A slide dryer is a well sunk below a machine's deck, and this piece forms one long side and one end of it and lets in air at about 70 °C. With the datum at the middle of the well's floor, the well measures 66 x 149.6 mm outside, a matching L-shaped wall closes the other two sides, and the assembly hangs by four M4 screws at x ±43, y ±45, two of them through this piece at x 43, from washers whose underside is at z 96. A heater with a mouth 36 mm high and 112 mm long, centred at z 33, sits against the outer long face; inside, a drip tray's sides reach z 16 and wet slides stand from z 9 to 85, dripping solvent and water. Yearly need: 200.

Warm air must reach the slides while drips stay out of the heater, so the air comes in through the upright side and not from below.

Eleven slots, 6 x 30 mm at 10 mm pitch, lie inside the heater's mouth and spread the air over 106 mm of the slides' row. They start at z 18, above the drip tray's sides. The slots open about 1,900 mm², and the strips between them keep a rack or a finger off the heating element.

The wall is 1.2 mm stainless 304, which stands heat, water and solvent without paint and welds well to the floor and the other wall. Long side and end are one sheet with one upright bend, so a corner needs no weld. The top edge folds outward into an 18 mm lug with two 4.5 mm holes, which keeps the screws outside the well.

The part in CadQuery (millimetres):

```python
"""Heater wall. x and y run from the middle of the well; the top of its floor is at z 158, not 0."""

import cadquery as cq

SIDES = (1, -1)  # right, left
CLEAR = {3: 3.4, 4: 4.5, 5: 5.5, 6: 6.6}
PANEL = 1.5
THIN = 1.2
DECK = 256.5
TANK_L = 146
TANK_DEPTH = 100
TANK_T = 1.8
RIM_T = 2.5
TANK_FLOOR = DECK + RIM_T - TANK_DEPTH
DRYER_LUG_X = 43
DRYER_LUG_Y = 45
DRYER_WASHER = 0.8
DRYER_W = 66
DRYER_L = TANK_L + 2 * TANK_T
WAX_T = 1
DRYER_LOW, DRYER_TOP = TANK_FLOOR - WAX_T, DECK - PANEL - DRYER_WASHER
HEATER_Z = 191


def make_dryer_wall():  # one long side of the well, one end and a lug
    t, x, y = THIN, DRYER_W / 2, DRYER_L / 2
    sides = (
        cq.Workplane("XY", origin=(0, 0, DRYER_LOW))
        .moveTo(x, t - y)
        .lineTo(x, y - 2 * t)
        .tangentArcPoint((x - 2 * t, y), relative=False)
        .lineTo(-x, y)
        .lineTo(-x, y - t)
        .lineTo(x - 2 * t, y - t)
        .tangentArcPoint((x - t, y - 2 * t), relative=False)
        .lineTo(x - t, t - y)
        .close()
        .extrude(DRYER_TOP - 2 * t - DRYER_LOW)
    )
    lug = (
        cq.Workplane("XZ")
        .moveTo(x - t, DRYER_TOP - 2 * t - 1)
        .lineTo(x - t, DRYER_TOP - 2 * t)
        .tangentArcPoint((x + t, DRYER_TOP), relative=False)
        .lineTo(x - t + 18, DRYER_TOP)
        .lineTo(x - t + 18, DRYER_TOP - t)
        .lineTo(x + t, DRYER_TOP - t)
        .tangentArcPoint((x, DRYER_TOP - 2 * t), relative=False)
        .lineTo(x, DRYER_TOP - 2 * t - 1)
        .close()
        .extrude(60, both=True)
    )
    holes = (
        cq.Workplane("XY", origin=(0, 0, DRYER_TOP))
        .pushPoints([(DRYER_LUG_X, s * DRYER_LUG_Y) for s in SIDES])
        .circle(CLEAR[4] / 2)
        .extrude(-t)
    )
    return sides.union(lug).cut(holes)


slots = (
    cq.Workplane("YZ", origin=(DRYER_W / 2, 0, HEATER_Z))
    .rarray(10, 1, 11, 1)
    .slot2D(30, 6, 90)
    .extrude(-THIN)
)

result = make_dryer_wall().cut(slots)
```
